A robot's vertical shaft slides through a turning ball nut. At the bottom of its stroke, a collar on the shaft must land on something fixed, and never on the nut. Datum: the top face of the nut's bearing flange.
- Bearing flange: 64 mm across, six M4 screws on a 56 mm circle, which also clamp the bearing.
- Nut: 39 mm across, stands 21 mm above the datum and turns at up to 3,650 rpm.
- Shaft: 20 mm, sliding and turning.
- Rubber buffer: a ring 38 mm across, glued on top, its underside 57 mm above the datum.
- Collar: 44 mm across.
- Blow: about 8 J at full speed. Taking 3.5 mm of squeeze, allow 5 kN.
- One in each arm, 1,000 a year.

Everything here is round about one axis, so the part is turned from 6061 bar. A plain tube carries the blow straight past the nut into the bearing flange.

The bore is 41 mm, which clears the turning nut by 1 mm all round. With 44 mm outside the wall is 1.5 mm, or 200 mm² of section; 5 kN gives 25 MPa, low for this alloy.

Near the top the bore closes to 22 mm and forms a floor 5 mm thick under the buffer. The shaft keeps 1 mm of clearance there. A recess 38 mm across and 1 mm deep centres the buffer for gluing, which makes the tube 58 mm high.

The foot is a flange 63 mm across and 3 mm thick with six 4.5 mm holes. The bearing's own screws pass through it, so no extra fixing is needed, and 2.5 mm stays free between their heads and the tube.

CAD program (CadQuery, mm):

```python
"""Stop tube."""

import cadquery as cq

CLEAR = {3: 3.4, 4: 4.5, 5: 5.5, 8: 9}
EDGE = 0.3  # lead-in chamfers
NUT_FLANGE = 64
NUT_FLANGE_T = 6
NUT_PCD = 56
SHAFT_WAY = 22
SUPPORT_TOP = 320
TUBE_D, TUBE_BORE, TUBE_FLANGE, TUBE_TOP = 44, 41, 3, 384
BUFFER_D = 38
BUFFER_SINK = 1

TUBE_LOW = SUPPORT_TOP + NUT_FLANGE_T
TUBE_H = TUBE_TOP - TUBE_LOW

flange = (
    cq.Workplane("XY")
    .circle((NUT_FLANGE - 1) / 2)
    .extrude(TUBE_FLANGE)
    .faces(">Z")
    .edges()
    .chamfer(EDGE)
)

tube = (
    cq.Workplane("XY")
    .circle(TUBE_D / 2)
    .extrude(TUBE_H)
    .union(flange)
    .cut(cq.Workplane("XY").circle(TUBE_BORE / 2).extrude(TUBE_H - 6))
    .faces(">Z")
    .workplane()
    .cboreHole(SHAFT_WAY, BUFFER_D, BUFFER_SINK)
)

# both ends of the shaft way, then both ends of the tube
tube = tube.edges(cq.selectors.RadiusNthSelector(0)).chamfer(EDGE)
tube = tube.faces("<Z or >Z").edges().chamfer(EDGE)

tube = (
    tube.faces(">Z")
    .workplane()
    .polarArray(NUT_PCD / 2, 30, 360, 6)
    .hole(CLEAR[4])
)

result = tube
```
